Under each side pod of an underwater vehicle hangs a small lamp that faces forward. Design the piece that holds it. Datum: the lamp's flat back and the flat on the pod's underside, on the pod's centre line.

- Pod: a flat about 10 mm wide, with two blind M3 threads 11 and 19 mm behind the lamp's back, 5.8 mm deep.
- Lamp: 36 mm diameter, axis 19.5 mm below the flat, under 0.1 kg. Two blind M3 threads in its back, 8 mm to each side and 11.5 mm below the flat, 5.8 mm deep.
- A cable fitting, 12.8 mm across, stands on the lamp's axis at the back and must stay accessible.
- Allow a 50 N push by hand, up or down, at the lamp's front, 26 mm ahead of its back.
- Sea water; 200 pieces a year.

Two flat faces at right angles ask for a bent angle, laser-cut from sheet. 5052-H32 resists sea water and bends at an inner radius of 3.1 mm, about its own thickness of 3.04 mm. Anodising follows.

The upper leg is 24 mm long and the other 17 mm, both 26 mm wide. A 50 N push at the lamp's front bends the upper leg at its first screw hole: 50 x 37 / 35 mm³ = 53 MPa, well below yield. With this thickness an M3 x 8 screw enters the blind threads by 5 mm and doesn't bottom.

The lower leg would cover the cable fitting, so a 14 mm round notch, centred on the lamp's axis, opens its lower edge. It leaves 2.6 mm of metal to each screw hole. The holes are drilled after bending, so that the spread of the bend doesn't move the lamp. They are 3.4 mm, clear of the screws.

The part in CadQuery (millimetres):

```python
"""Lamp hanger. An angle under the pod; its origin is the outer corner."""

import cadquery as cq

POD_Z = 103
POD_D = 52
LAMP_SCREW_Y = (134, 142)
LOW_LAMP_Y = 102
LOW_LAMP_Z = 58
LOW_LAMP_L = 21
LOW_LAMP_HOLE = (8, 8)
HANGER_T, HANGER_W, HANGER_L, HANGER_H, HANGER_BEND, HANGER_NOTCH, HANGER_FLAT = 3.04, 26, 24, 17, 3.1, 14, 0.5
HANGER_Z = POD_Z - POD_D / 2 + HANGER_FLAT
CLEAR = {2: 2.4, 3: 3.4, 4: 4.5, 5: 5.5}

LAMP_DROP = HANGER_Z - LOW_LAMP_Z
HANGER_HOLE_DROP = LAMP_DROP - LOW_LAMP_HOLE[1]
HANGER_HOLES = [y - LOW_LAMP_Y - LOW_LAMP_L for y in LAMP_SCREW_Y]

t = HANGER_T
angle = [(0, 0), (0, -HANGER_H), (t, -HANGER_H), (t, -t), (HANGER_L, -t), (HANGER_L, 0)]
hanger = (
    cq.Workplane("YZ")
    .polyline(angle)
    .close()
    .extrude(HANGER_W / 2, both=True)
    .edges(cq.selectors.NearestToPointSelector((0, t, -t)))
    .fillet(HANGER_BEND)
    .edges(cq.selectors.NearestToPointSelector((0, 0, 0)))
    .fillet(HANGER_BEND + t)
)
hanger = (
    hanger.copyWorkplane(cq.Workplane("XY"))
    .pushPoints([(0, y) for y in HANGER_HOLES])
    .hole(CLEAR[3], t)
)
hanger = (
    hanger.copyWorkplane(cq.Workplane("XZ"))
    .pushPoints([(s * LOW_LAMP_HOLE[0], -HANGER_HOLE_DROP) for s in (1, -1)])
    .hole(CLEAR[3], t)
)
hanger = (
    hanger.copyWorkplane(cq.Workplane("XZ"))
    .pushPoints([(0, -LAMP_DROP)])
    .hole(HANGER_NOTCH, t)
)

result = hanger
```
